- Lower plate of a coffee plunger filter. It holds the mesh up against the plate above, and the user turns it by hand to open the filter for washing.
- Datum: underside of the flat mesh, on the rod axis.
- Mesh: flat to a radius of 35.5 mm, then rising outward at 30° to the glass.
- Glass bore: 84 ±0.5 mm; this plate must not touch it.
- Plate above: holes between radii 12 and 27 mm, about 790 mm² in all. Coffee must reach them freely.
- Threaded hub, fixed for good at the centre: hexagon shank 8 mm across flats, body 12 mm wide below, lip 10 mm wide above. It must not turn in the plate.
- Loads: finger torque; about 12 N when the plunger is pulled up.
- Hot coffee and grounds. One per press, 100,000 a year.

This plate works as clamp and hand wheel, so it needs a rim to hold and wide openings. It is blanked from 0.8 mm stainless 304, its rim is turned up, and the openings are pierced last. Tumbling takes the edge off for fingers.

At 77 mm across it clears the bore by 3.5 mm a side. The rim rises at 30° under the mesh, which stiffens the plate and supports the mesh where it starts to climb.

Three windows between radii 11 and 31 mm leave spokes 13 mm wide. They open about 1,800 mm², but the spokes hold the mesh against the plate above and cover some of its holes. Where the plate stops on its thread is chance; at worst the spokes cover about 270 of the 790 mm² and leave 520 mm². So this plate does narrow the flow. Clear water would not show it: 800 ml pressed in 20 s passes 520 mm² at 0.08 m/s, which costs about 10 Pa, or under 0.1 N over the whole bore. But grounds pack under the mesh and hold back far more, and with a third of the holes covered they do so more strongly. Whether a hand feels that is open: press full brews with this plate and with a sample whose spokes are 6 mm wide. Those cover at most about 180 mm², and the 12 N pull, 4 N a spoke on a 24 mm arm, bends them to only about 150 MPa. If the sample goes down more easily, the spokes must be narrowed to 6 mm. Their corners have 3 mm radii, which suit the punch and a washing brush.

The centre is a hexagonal hole, 8.2 mm across flats. It drives the hub directly, so the staked lip only has to hold it in and need not carry torque.

CAD program (FreeCAD, mm):

```python
"""Cross plate."""

import FreeCAD as App
import Part
from FreeCAD import Vector
from math import cos, radians, sin, tan

MESH_BEND = 3
CROSS_R, CROSS_T, RIM_R, RIM_SLOPE = 38.5, 0.8, 35.5, 30
CROSS_BEND = MESH_BEND + CROSS_T
WINDOWS, WINDOW_R0, WINDOW_R1, SPOKE_W, WINDOW_CORNER = 3, 11, 31, 13, 3
HUB_AF = 8
HUB_PLAY = 0.2

Z_AXIS = Vector(0, 0, 1)


def dish():
    """A round pressing of even thickness with a sloping rim, its flat top at z = 0."""
    slope = radians(RIM_SLOPE)
    knee = RIM_R + CROSS_T * tan(slope / 2)
    bend_x = RIM_R - MESH_BEND * tan(slope / 2)

    def on_bend(radius, angle):
        return Vector(bend_x + radius * sin(angle), 0, MESH_BEND - radius * cos(angle))

    bottom_centre = Vector(0, 0, -CROSS_T)
    bottom_bend = Vector(bend_x, 0, -CROSS_T)
    bottom_slope = on_bend(CROSS_BEND, slope)
    bottom_rim = Vector(CROSS_R, 0, (CROSS_R - knee) * tan(slope) - CROSS_T)
    top_rim = Vector(CROSS_R, 0, (CROSS_R - RIM_R) * tan(slope))
    top_slope = on_bend(MESH_BEND, slope)
    top_bend = Vector(bend_x, 0, 0)
    top_centre = Vector(0, 0, 0)

    profile = Part.Wire([
        Part.makeLine(bottom_centre, bottom_bend),
        Part.Arc(bottom_bend, on_bend(CROSS_BEND, slope / 2), bottom_slope).toShape(),
        Part.makeLine(bottom_slope, bottom_rim),
        Part.makeLine(bottom_rim, top_rim),
        Part.makeLine(top_rim, top_slope),
        Part.Arc(top_slope, on_bend(MESH_BEND, slope / 2), top_bend).toShape(),
        Part.makeLine(top_bend, top_centre),
        Part.makeLine(top_centre, bottom_centre),
    ])
    return Part.Face(profile).revolve(Vector(0, 0, 0), Z_AXIS, 360)


def cross_windows():
    base = Vector(0, 0, -CROSS_T)
    windows = Part.makeCylinder(WINDOW_R1, CROSS_T, base).cut(
        Part.makeCylinder(WINDOW_R0, CROSS_T, base)
    )
    spoke = Part.makeBox(
        CROSS_R, SPOKE_W, 4 * CROSS_T, Vector(0, -SPOKE_W / 2, -2 * CROSS_T)
    )
    for i in range(WINDOWS):
        windows = windows.cut(spoke.rotated(Vector(0, 0, 0), Z_AXIS, i * 360 / WINDOWS))
    upright = [e for e in windows.Edges if e.BoundBox.ZLength > CROSS_T / 2]
    return windows.makeFillet(WINDOW_CORNER, upright)


hub_r = (HUB_AF + HUB_PLAY) / 2 / cos(radians(30))
hub_points = [
    Vector(hub_r * cos(radians(60 * i)), hub_r * sin(radians(60 * i)), 0) for i in range(6)
]
hub = Part.Face(Part.makePolygon(hub_points + hub_points[:1])).extrude(Vector(0, 0, -CROSS_T))

plate = dish().cut(cross_windows()).cut(hub)

result = plate
Part.show(result)
```
